Behind a small round cap in the wheel of a garden robot lies the screw that holds the wheel. The cap hides it, and the owner takes the cap out to change the wheel. Depths run inward from the outer face of the hub cap that surrounds it.

1. The hole in the hub cap is 28.3 mm across and widens to 28.5 mm at a depth of 12 mm, where its sleeve ends. Behind the sleeve the room is open.
2. The wheel's hub gives a flat floor at 19.5 mm, in a recess 29 mm across.
3. The screw's washer is 18 mm across, and its head reaches up to a depth of 14.5 mm.
4. The cap lies flush and stays in over bumps and under a hose.
5. It goes in by thumb and comes out with a small screwdriver, many times.
6. Needed: 8,000 a year.

Being removed again and again calls for a snap that bends gently, so I mould the cap in PP, which stands repeated flexing. A closed ring would have to shrink all round. Instead, six slits, 2 mm wide at the root, cut the skirt into six legs.

Each leg has a barb that stands 0.7 mm out and catches 0.43 mm behind the end of the sleeve. From root to barb the leg is 9.7 mm long and about 1.5 mm thick. It is curved across, so its edges lie about 1.5 mm from the neutral axis, twice as far as in a flat strip. Pushed in by 0.55 mm, it strains 3 × 1.5 × 0.55 / 9.7² = 2.6%, still under the 3.5% or so that PP stands when it is flexed often.

The backs of the barbs slope, so a pull cams them inward and the cap comes out whole. A notch in the rim, 4 mm wide at its mouth, takes the screwdriver. A mere nick 0.9 mm deep would give the blade nothing to lift, as the face is 1.8 mm thick. So the notch reaches 3 mm in from the edge and 3.1 mm down, into the hollow and the slit beneath it, and the blade gets under the face and levers on the hub cap. The notch's sides lean by 4°, as the mould's halves shut on each other there. The legs stand on the hub's floor, so a thumb can't push the cap in too far, and the hollow middle clears the screw. The mould parts at the crest of the barbs, so they need no slides.

The part in build123d (millimetres):

```python
"""Centre cap. z points out of the wheel, and the hub cap's outer face lies at z = 251. The legs spring in through the hub cap and stand on the hub's floor; the backs of their barbs slope, so that a pull frees them."""

import math
from build123d import *

DRAFT, SHUT_DRAFT = 1, 4  # of walls, and of edges along which the mould's halves shut on each other
CENTRE_CAP_R = 14
HALF_WIDTH = 251
CAP_SLEEVE = HALF_WIDTH - 12
CAP_LEGS, CAP_SLIT, CAP_LEG_ROOT, CAP_BARB = 6, 2, HALF_WIDTH - 3, 0.7
HUB_OUT = 231.5


def cos(degrees):
    return math.cos(math.radians(degrees))


def tan(degrees):
    return math.tan(math.radians(degrees))


def oblong(width, length, r, x=0, y=0):
    return [(x + i * width / 2, y + j * length / 2, r) for i, j in ((1, -1), (1, 1), (-1, 1), (-1, -1))]


def outline(corners, z=0, grow=0):
    """A closed wire through corners (x, y, radius), anticlockwise, grown outward."""
    ends, edges = [], []
    for a, b, c in zip(corners[-1:] + corners[:-1], corners, corners[1:] + corners[:1]):
        come, go = Vector(b[0] - a[0], b[1] - a[1]).normalized(), Vector(c[0] - b[0], c[1] - b[1]).normalized()
        turn = math.degrees(math.atan2(come.cross(go).Z, come.dot(go)))
        out = Vector(come.Y + go.Y, -come.X - go.X).normalized()
        corner = Vector(b[0], b[1], z) + out * (grow / cos(turn / 2))
        r = max(b[2] + math.copysign(1, turn) * grow, 0.3) if len(b) > 2 and b[2] else 0
        reach = r * tan(abs(turn) / 2)
        ends.append((corner - come * reach, r and corner - out * math.copysign(r / cos(turn / 2) - r, turn), corner + go * reach))
    for (start, middle, end), following in zip(ends, ends[1:] + ends[:1]):
        if middle:
            edges.append(Edge.make_three_point_arc(start, middle, end))
        if (following[0] - end).length > 1e-6:
            edges.append(Edge.make_line(end, following[0]))
    return Wire(edges)


def drafted(corners, z0, z1, grow=0, draft=DRAFT):
    """A prism that has the outline at z0 and narrows toward z1."""
    if not draft:
        return Solid.extrude(Face(outline(corners, z0, grow)), (0, 0, z1 - z0))
    return Solid.make_loft([outline(corners, z0, grow), outline(corners, z1, grow - abs(z1 - z0) * tan(draft))], ruled=True)


def turned(profile):
    """The solid that a profile of (radius, z) sweeps round the z axis."""
    return Solid.revolve(Face(Wire.make_polygon([(r, 0, z) for r, z in profile])), 360, Axis.Z)


CAP_BEAD = CAP_SLEEVE - CAP_BARB


def cap_slits():
    slit = drafted(oblong(CENTRE_CAP_R / 2, CAP_SLIT, 0, CENTRE_CAP_R), CAP_LEG_ROOT, HUB_OUT - 1, draft=-SHUT_DRAFT)
    return [Rot(0, 0, (k + 0.5) * 360 / CAP_LEGS) * slit for k in range(CAP_LEGS)]


r = CENTRE_CAP_R
with BuildPart() as cap:
    add(turned([(0, HALF_WIDTH), (r - 0.6, HALF_WIDTH), (r - 0.1, HALF_WIDTH - 0.5), (r + 0.02, CAP_SLEEVE), (r + CAP_BARB, CAP_BEAD), (r + CAP_BARB, CAP_BEAD - 0.8), (r - 0.2, CAP_BEAD - 2.5),
                (r - 0.4, HUB_OUT), (r - 1.4, HUB_OUT), (r - 1.6, HALF_WIDTH - 1.8), (0, HALF_WIDTH - 1.8)]))
    add(cap_slits(), mode=Mode.SUBTRACT)
    # A notch for a blade to prise it out; it opens into the hollow and a slit, so that the blade gets under the face
    add(drafted(oblong(4, 4, 0, 0, r - 1), HALF_WIDTH + 0.1, HALF_WIDTH - 3.1, draft=SHUT_DRAFT), mode=Mode.SUBTRACT)

result = cap.part
```
